The glazed prize box of a small arcade crane needs a rear frame that joins its floor to its roof, holds a mirror and hides the back edges of the side windows. From the middle of its outer back face, level with the floor's underside, the floor is a steel sheet 357 mm wide and 1.5 mm thick whose rear edge lies 1.5 mm in; the roof's side bands, 360 mm over their outsides, rest at 399 mm up, and its rear skirt lies against the back face from 403 to 427 mm, with screw holes 163 mm either side at 412 mm. The mirror, 299 × 402 × 3 mm, lies flat inside the back, each window's outer face is 177.5 mm from the middle and its rear edge 20 mm forward, the roof and gantry weigh about 65 N, hands touch the front edges, and 1,500 are needed a year.

One piece of 1.5 mm steel, laser-cut and folded to a U, makes the back and both rear posts. Two bends replace two corner joints, and the outside comes to 360 mm, flush with the roof.

- **Posts:** they are 31 mm deep, so they cover each window's edge by 31 − 20 = 11 mm. At head and foot they run out at a radius of 30 mm to a depth of 61 mm, which gives a longer seam with the floor.
- **Top:** the sides stop at 399 mm to carry the roof's bands. The back alone rises 24 mm further, inside the roof's skirt, and has two pressed-in M3 nuts for its screws.
- **Back:** it stays closed and flat, so the mirror can be taped to it.

The post edges are brushed to a 0.3 mm break. The frame is welded to the floor and powder-coated with it.

The part in CadQuery (millimetres):

```python
"""Rear frame: y runs to the back, z up. The middle of its outer back face, level with the floor's underside, is at (0, 180, 402)."""

import cadquery as cq

SIDES = (-1, 1)
CLINCH_HOLE = 4.2
DECK = 402
BOX = 180
SHEET = 1.5
EDGE_BREAK = 0.3  # brushed on the cut edges that a hand meets, where a sheet is too large for the tumbler
INNER = BOX - SHEET
BAND_LOW = 801
POST_Y, POST_R = 149, 30
PANE_TOP = 826
TOP_SCREWS = [(s * 163, 814) for s in SIDES]


def block(xs, ys, zs):
    return cq.Workplane("XY", origin=(xs[0], ys[0], zs[0])).box(
        xs[1] - xs[0], ys[1] - ys[0], zs[1] - zs[0], centered=False
    )


reach = POST_Y - POST_R
outside = block((-BOX, BOX), (reach, BOX), (DECK, BAND_LOW)).edges("|Z and >Y").fillet(2 * SHEET)
inside = block((-INNER, INNER), (reach - 10, INNER), (DECK - 1, BAND_LOW + 1)).edges("|Z and >Y").fillet(SHEET)
band = block((-BOX + 5, BOX - 5), (INNER, BOX), (BAND_LOW, PANE_TOP - 1))

window = (
    cq.Workplane("YZ")
    .center(POST_Y - 100, (BAND_LOW + DECK) / 2)
    .rect(200, BAND_LOW - DECK - 4)
    .extrude(200, both=True)
    .edges("|X")
    .fillet(POST_R)
)

screw_holes = (
    cq.Workplane("XZ", origin=(0, INNER, 0))
    .pushPoints(TOP_SCREWS)
    .circle(CLINCH_HOLE / 2)
    .extrude(-SHEET)
)

result = (
    outside.cut(inside)
    .union(band)
    .cut(window)
    .edges()
    .filter(
        lambda e: e.Center().y < POST_Y + 1
        and e.Length() > 1.2 * POST_R
        and DECK + 1 < e.Center().z < BAND_LOW - 1
    )
    .chamfer(EDGE_BREAK)
    .cut(screw_holes)
)
```
